Housing of an air-driven two-jaw gripper. Millimetres: x along the jaws, y backward, z up from the base, origin at mid-base.
- Jaws: steel slides 24.7 wide, 24.9 high, soles at z 36.25; outer ends move from |x| 51.3 to 64.
- Cover at z 61.2: M4 at x 0, ±38.1, y ±16.2; 3 mm pins at (−25, 16.2), (28, −16.2).
- Piston: 31.65 diameter, axis y 2.8, underside z 7.35 to 24.45; its ring-shaped top, 18 to 30 diameter, stops at z 33.2. Its 9.94 shaft passes a 10 × 13 × 2.1 seal to a wedge, whose 37° ramps move the jaws by their T-slots; closing ends when the wedge's head lands on the channel's floor at z 36.2.
- Cap: 31.7; retaining-ring groove 34.77 × 0.91 from z 2.2.
- Host: M6 through at x ±28.6, z 28.1; M5 at base (±19.05, ±15.9), back (±19.05, z 15.1 and 30.9); 5 mm dowels at base (±25.4, −8), back (±38.1, z 30.9).
- M5 air: front, base (±21, 2.8), back (±21, z 23); M5 vent.
- Front switches: 4 mm, 21.6 apart.
- 7 bar; 2314 N down or 1202 N up per jaw; 800 yearly.

Jaws above and a cylinder below give a T-shaped body: a 98 mm head on a block 59.6 mm long. It is milled from 7075-T6 bar, which is light and gives the cover screws strong threads. At 800 a year a casting tool would still leave most faces to machine. Hard anodising gives the steel jaws a hard slideway.

The channel is 24.8 × 25 mm, leaving 0.1 mm of play before coating and 8.6 mm walls for the M4 threads.

With the piston 2.8 mm behind the middle, the front wall is 7.9 mm. The front ports stop 6.9 mm deep, and 1.2 mm holes lead on into the cylinder. Beside the piston the back wall is 2.3 mm, at 0.7 × 15.9 / 2.3 = 5 MPa.

A ring-shaped recess takes the piston's top and leaves a 17 mm boss round the shaft's hole and seal groove. Drillings beside the bore link base and back ports; 0.8 mm crescent slots join them to the chambers, too narrow to nip the piston's O-ring.

The part in CadQuery (millimetres):

```python
"""Body."""

import math
import cadquery as cq

PITCH = {4: 0.7, 5: 0.8, 6: 1.0}
DRILL_POINT = 140  # carbide drills
CHIP_ROOM = 0.7  # a pilot hole goes so much deeper than its reamer
LEAD = 0.3  # lead-in at small holes, and broken edges
JAW_STROKE = 12.7
RAMP = 37  # from the piston's axis
COS, TAN = (f(math.radians(RAMP)) for f in (math.cos, math.tan))
RAMP_PLAY = 0.15  # room for the T-slot to move in the quench, and for its plating
RAMP_TRAVEL = JAW_STROKE + RAMP_PLAY / COS  # along the jaws: a ramp crosses its play before its jaw follows
PISTON_STROKE = RAMP_TRAVEL / TAN
LENGTH, DEPTH, HEIGHT = 98, 42, 61.2
CORNER = 0.7  # chamfer on the upright corners of head and cover
BLOCK_LENGTH = 59.6
HEAD_Z = 26.2  # where the sloping underside would meet the end face
HEAD_SLOPE, HEAD_RADIUS = 15, 9.5
FLANK_CHAMFER = 2.7  # along block, radius and slope, front and back
END_CHAMFER_Z = 28.9  # lower edge of the end face
ROOT_Z = HEAD_Z - (LENGTH - BLOCK_LENGTH) / 2 * math.tan(math.radians(HEAD_SLOPE))
CHANNEL_WIDTH, CHANNEL_DEPTH = 24.8, 25
FLOOR_Z = HEIGHT - CHANNEL_DEPTH
SLOT_PITCH, SLOT_MOUTH, SLOT_CHAMFER = 21.6, 3.05, 1.6
SLOT_D, SLOT_INSET = 4.3, 3.6  # the round part behind the lips
SLOT_XS = (-SLOT_PITCH / 2, SLOT_PITCH / 2)
CROSS_PITCH, CROSS_Z = 57.15, 28.1
CROSS_D, CROSS_CBORE_D, CROSS_CBORE_DEPTH = 6.6, 10.3, 7
CROSS_HOLES = [(-CROSS_PITCH / 2, CROSS_Z), (CROSS_PITCH / 2, CROSS_Z)]
MOUNT_THREAD, MOUNT_DEPTH = 5, 8
MOUNT_PITCH, BASE_ROWS, BACK_ROWS, BACK_Z = 38.1, 31.75, 15.88, 23
MOUNT_DOWEL_D, MOUNT_DOWEL_DEPTH = 5, 6
BASE_DOWEL_PITCH, BASE_DOWEL_OFFSET, BACK_DOWEL_PITCH = 50.8, 8, 76.2
BASE_THREADS = [(i * MOUNT_PITCH / 2, j * BASE_ROWS / 2) for i in (-1, 1) for j in (-i, i)]
BASE_DOWELS = [(i * BASE_DOWEL_PITCH / 2, BASE_DOWEL_OFFSET) for i in (-1, 1)]
BACK_THREADS = [(i * MOUNT_PITCH / 2, BACK_Z + j * BACK_ROWS / 2) for i in (-1, 1) for j in (-i, i)]
BACK_DOWELS = [(i * BACK_DOWEL_PITCH / 2, BACK_Z + BACK_ROWS / 2) for i in (-1, 1)]
AXIS_Y = 2.8  # its axis lies behind the jaws' middle, so that the front wall takes the ports
BORE, BORE_TOP = 31.8, 28.65
BORE_LEAD, BORE_LEAD_ANGLE = 0.7, 30  # a cone that leads the O-rings in and stops the cap
CAP_SEAT_D, CAP_GROOVE_D, CAP_GROOVE_WIDTH = 33.32, 34.77, 0.91  # for a light-duty retaining ring of flat wire, 1 5/16 in
CAP_GROOVE_Z = 2.2  # the lip is three groove depths thick, as the ring asks, and bears the air's pressure only
CAP_SEAT_DEPTH = CAP_GROOVE_Z + CAP_GROOVE_WIDTH
RECESS_D, BEARING_D, RECESS_RADIUS = 31, 17, 0.5  # a ring of room for the magnet, round the boss of the shaft's bearing
SHAFT_HOLE = 10  # it bears on 3.75 above the U-cup and on 1 below it
CUP_OD = 13
CUP_GROOVE_WIDTH = 2.5
CUP_LAND = 1
CUP_GROOVE_Z = BORE_TOP + CUP_LAND
PORT_THREAD, PORT_FULL_THREAD = 5, 4.5
TAP_LEAD = 1.5 * PITCH[PORT_THREAD]
PORT_THREAD_DEPTH = PORT_FULL_THREAD + TAP_LEAD
PORT_DEPTH = PORT_THREAD_DEPTH + TAP_LEAD  # 1 of wall stays between its floor and the bore
CLOSE_PORT, OPEN_PORT = (-2, 28.7), (2, 6.2)
FRONT_PORTS = [CLOSE_PORT, OPEN_PORT]
FEED_D, FEED_DEPTH, FEED_RISE = 1.2, 9, 1.4  # from the top of a port's floor into the bore, clear of the seals; it throttles the stroke
FEEDS = [(x, z + FEED_RISE) for x, z in FRONT_PORTS]
RISER_X, RISER_DEPTH = 21, BORE_TOP + 1  # on each side of the bore a drilling runs up from a base port
BASE_PORTS = [(i * RISER_X, -AXIS_Y) for i in (-1, 1)]
BACK_PORT_DEPTH, BACK_FEED_D, BACK_FEED_DEPTH = 7.6, 2.5, DEPTH / 2 - AXIS_Y  # each back port meets one of these drillings
BACK_PORTS = [(i * RISER_X, BACK_Z) for i in (-1, 1)]  # base and back are flat, as the seats of a manifold's O-rings lie in the host's plate
PLUG_LENGTH = 5
PLUG_SUNK = 0.2
PLUG_THREAD_DEPTH = PLUG_SUNK + PLUG_LENGTH + TAP_LEAD  # a plug tightens in the thread's run-out
CRESCENT_D, CRESCENT_REACH, CRESCENT_WIDTH = 16, 20.5, 0.8  # slots from the bore to the drillings, too narrow to nip an O-ring
CRESCENTS = [(-1, BORE_TOP - CRESCENT_WIDTH), (1, 7)]  # side and lower edge: closing, opening
PURGE_PORT = (-35.5, 42.1)
PURGE_THREAD_DEPTH, PURGE_DEPTH, PURGE_FEED_D = 5.2, 6.5, 2.5
PURGE_GROOVE_WIDTH, PURGE_GROOVE_DEPTH = 2.5, 1.2  # in the channel's wall, past the jaw to the wedge's room
PURGE_GROOVE_Y = (CRESCENT_D - CHANNEL_WIDTH) / 2 - PURGE_GROOVE_DEPTH  # centre of its rounded ends
SCREW_PITCH, SCREW_ROWS = 38.1, 32.4
SCREW_D = 4
SCREW_THREAD_DEPTH = 9
COVER_SCREWS = [(i * j * SCREW_PITCH, j * SCREW_ROWS / 2) for j in (-1, 1) for i in (-1, 0, 1)]
DOWEL_D = 3
DOWEL_HOLE_DEPTH = 5.5
COVER_DOWELS = [(-25, SCREW_ROWS / 2), (28, -SCREW_ROWS / 2)]  # uneven, so that the cover goes on one way only
PIN_SLIP = 0.03
PISTON_LAND = 0.9
PISTON_GROOVE_WIDTH = 2.15
MAGNET_T = 2
HUB_GROOVE_WIDTH = 1.3
HUB_END = 1.5
PISTON_RIM = 2 * PISTON_LAND + PISTON_GROOVE_WIDTH
HUB_GROOVE_Z = PISTON_RIM + MAGNET_T
PISTON_HEIGHT = HUB_GROOVE_Z + HUB_GROOVE_WIDTH + HUB_END
END_GAP = 0.25  # the rim keeps so far from the cap and from the bore's end
PISTON_Z = BORE_TOP - END_GAP - PISTON_STROKE - PISTON_RIM
RECESS_TOP = PISTON_Z + PISTON_STROKE + PISTON_HEIGHT  # the hub stops on the recess's floor
FRONT = cq.Plane((0, -DEPTH / 2, 0), (1, 0, 0), (0, -1, 0))
BACK = cq.Plane((0, DEPTH / 2, 0), (-1, 0, 0), (0, 1, 0))
BASE = cq.Plane((0, 0, 0), (1, 0, 0), (0, 0, -1))
TOP = cq.Plane((0, 0, HEIGHT), (1, 0, 0), (0, 0, 1))


def point_length(d):
    return d / 2 / math.tan(math.radians(DRILL_POINT / 2))


def core_depth(d, depth):
    """Where there is room, a blind thread is drilled three pitches deeper than it is tapped."""
    return depth + 3 * PITCH[d]


def pilot(d):
    """The drill that goes before a reamer."""
    return round(d - 0.2, 1)


def turned(*profile):
    """A solid of revolution about z through (diameter, z) points."""
    return cq.Workplane("XZ").polyline([(d / 2, z) for d, z in profile]).close().revolve(360, (0, 0), (0, 1))


def hole(*steps, lead=0, flat=False):
    """The room of a hole that runs down from z = 0 in (diameter, depth) steps, and ends flat or in the drill's point."""
    profile, top = [(0, 0)] + [(steps[0][0] + 2 * lead, 0)] * bool(lead), lead
    for d, depth in steps:
        profile += [(d, -top), (d, -depth)]
        top = depth
    return turned(*profile, (0, -top - (0 if flat else point_length(d))))


def tapped(d, depth, drilled=None, flat=False):
    return hole((d, depth), (d - PITCH[d], drilled or core_depth(d, depth)), flat=flat)


def reamed(d, depth, lead=LEAD):
    return hole((d, depth), (pilot(d), depth + CHIP_ROOM), lead=lead)


core = PORT_THREAD - PITCH[PORT_THREAD]
back_port = hole((PORT_THREAD, PLUG_THREAD_DEPTH), (core, BACK_PORT_DEPTH), (BACK_FEED_D, BACK_FEED_DEPTH))
purge = hole((PORT_THREAD, PURGE_THREAD_DEPTH), (core, PURGE_DEPTH), (PURGE_FEED_D, (DEPTH - CHANNEL_WIDTH) / 2), flat=True)
mount = tapped(MOUNT_THREAD, MOUNT_DEPTH)
mount_dowel = reamed(MOUNT_DOWEL_D, MOUNT_DOWEL_DEPTH)
cylinder = turned(
    (0, 0), (CAP_SEAT_D + 2 * LEAD, 0), (CAP_SEAT_D, LEAD),
    (CAP_SEAT_D, CAP_GROOVE_Z), (CAP_GROOVE_D, CAP_GROOVE_Z), (CAP_GROOVE_D, CAP_SEAT_DEPTH),
    (BORE + 2 * BORE_LEAD, CAP_SEAT_DEPTH), (BORE, CAP_SEAT_DEPTH + BORE_LEAD / math.tan(math.radians(BORE_LEAD_ANGLE))), (BORE, BORE_TOP),
    (SHAFT_HOLE, BORE_TOP), (SHAFT_HOLE, CUP_GROOVE_Z), (CUP_OD, CUP_GROOVE_Z), (CUP_OD, CUP_GROOVE_Z + CUP_GROOVE_WIDTH), (SHAFT_HOLE, CUP_GROOVE_Z + CUP_GROOVE_WIDTH),
    (SHAFT_HOLE, FLOOR_Z - LEAD), (SHAFT_HOLE + 2 * LEAD, FLOOR_Z), (0, FLOOR_Z))

# T-shaped outline with its chamfers
half = [(BLOCK_LENGTH / 2, 0), (BLOCK_LENGTH / 2, ROOT_Z), (LENGTH / 2, HEAD_Z), (LENGTH / 2, HEIGHT)]
body = (
    cq.Workplane("XZ")
    .polyline(half + [(-x, z) for x, z in reversed(half)])
    .close()
    .extrude(DEPTH / 2, both=True)
    .edges("|Y")
    .filter(lambda e: abs(e.Center().z - ROOT_Z) < 1)
    .fillet(HEAD_RADIUS)
    .edges("<Y or >Y")
    .filter(lambda e: 1 < e.Center().z < HEAD_Z)
    .chamfer(FLANK_CHAMFER)
)
body = body.cut(
    cq.Workplane("XZ")
    .pushPoints([(-LENGTH / 2, END_CHAMFER_Z - HEAD_RADIUS), (LENGTH / 2, END_CHAMFER_Z - HEAD_RADIUS)])
    .polygon(4, 2 * HEAD_RADIUS)
    .extrude(DEPTH, both=True)
)

# Upright corners and switch slots
body = body.cut(cq.Workplane("XY").rarray(LENGTH, DEPTH, 2, 2).polygon(4, 2 * CORNER).extrude(HEIGHT))
slot = (
    cq.Workplane("XY")
    .polyline([
        (-SLOT_MOUTH / 2 - SLOT_CHAMFER, 0), (SLOT_MOUTH / 2 + SLOT_CHAMFER, 0),
        (SLOT_MOUTH / 2, SLOT_CHAMFER), (SLOT_MOUTH / 2, SLOT_INSET),
        (-SLOT_MOUTH / 2, SLOT_INSET), (-SLOT_MOUTH / 2, SLOT_CHAMFER),
    ])
    .close()
    .extrude(HEIGHT)
    .union(cq.Workplane("XY").center(0, SLOT_INSET).circle(SLOT_D / 2).extrude(HEIGHT))
)
for x in SLOT_XS:
    body = body.cut(slot.translate((x, -DEPTH / 2, 0)))

# Jaw channel, with a lead-in along its top
body = body.cut(
    cq.Workplane("YZ")
    .polyline([
        (-CHANNEL_WIDTH / 2, FLOOR_Z), (CHANNEL_WIDTH / 2, FLOOR_Z),
        (CHANNEL_WIDTH / 2, HEIGHT - LEAD), (CHANNEL_WIDTH / 2 + LEAD, HEIGHT),
        (-CHANNEL_WIDTH / 2 - LEAD, HEIGHT), (-CHANNEL_WIDTH / 2, HEIGHT - LEAD),
    ])
    .close()
    .extrude(LENGTH, both=True)
)
body = body.cut(
    cq.Workplane("XY", origin=(PURGE_PORT[0] / 2, PURGE_GROOVE_Y, PURGE_PORT[1]))
    .slot2D(CRESCENT_D - PURGE_PORT[0], CRESCENT_D)
    .extrude(PURGE_GROOVE_WIDTH / 2, both=True)
)

# Cylinder, the recess in its end, and the ways from the two drillings into its chambers
body = body.cut(cylinder.translate((0, AXIS_Y, 0)))
body = body.cut(
    cq.Workplane("XY", origin=(0, AXIS_Y, PISTON_Z))
    .circle(RECESS_D / 2)
    .circle(BEARING_D / 2)
    .extrude(RECESS_TOP - PISTON_Z)
    .faces(">Z")
    .edges()
    .fillet(RECESS_RADIUS)
)
for side, z in CRESCENTS:
    body = body.cut(
        cq.Workplane("XY", origin=(side * (CRESCENT_REACH - CRESCENT_D / 2), AXIS_Y, z))
        .circle(CRESCENT_D / 2)
        .extrude(CRESCENT_WIDTH)
    )

# Holes, face by face
for face, places, room in (
    (FRONT, CROSS_HOLES, hole((CROSS_CBORE_D, CROSS_CBORE_DEPTH), (CROSS_D, DEPTH))),
    (FRONT, FRONT_PORTS, tapped(PORT_THREAD, PORT_THREAD_DEPTH, PORT_DEPTH, flat=True)),
    (FRONT, FEEDS, hole((FEED_D, FEED_DEPTH))),
    (FRONT, [PURGE_PORT], purge),
    (BACK, BACK_PORTS, back_port),
    (BACK, BACK_THREADS, mount),
    (BACK, BACK_DOWELS, mount_dowel),
    (BASE, BASE_PORTS, tapped(PORT_THREAD, PLUG_THREAD_DEPTH, RISER_DEPTH)),
    (BASE, BASE_THREADS, mount),
    (BASE, BASE_DOWELS, mount_dowel),
    (TOP, COVER_SCREWS, tapped(SCREW_D, SCREW_THREAD_DEPTH)),
    (TOP, COVER_DOWELS, reamed(DOWEL_D + PIN_SLIP, DOWEL_HOLE_DEPTH)),
):
    body = body.cut(cq.Workplane(face).pushPoints(places).eachpoint(lambda loc: room.val().moved(loc), True))

result = body
```
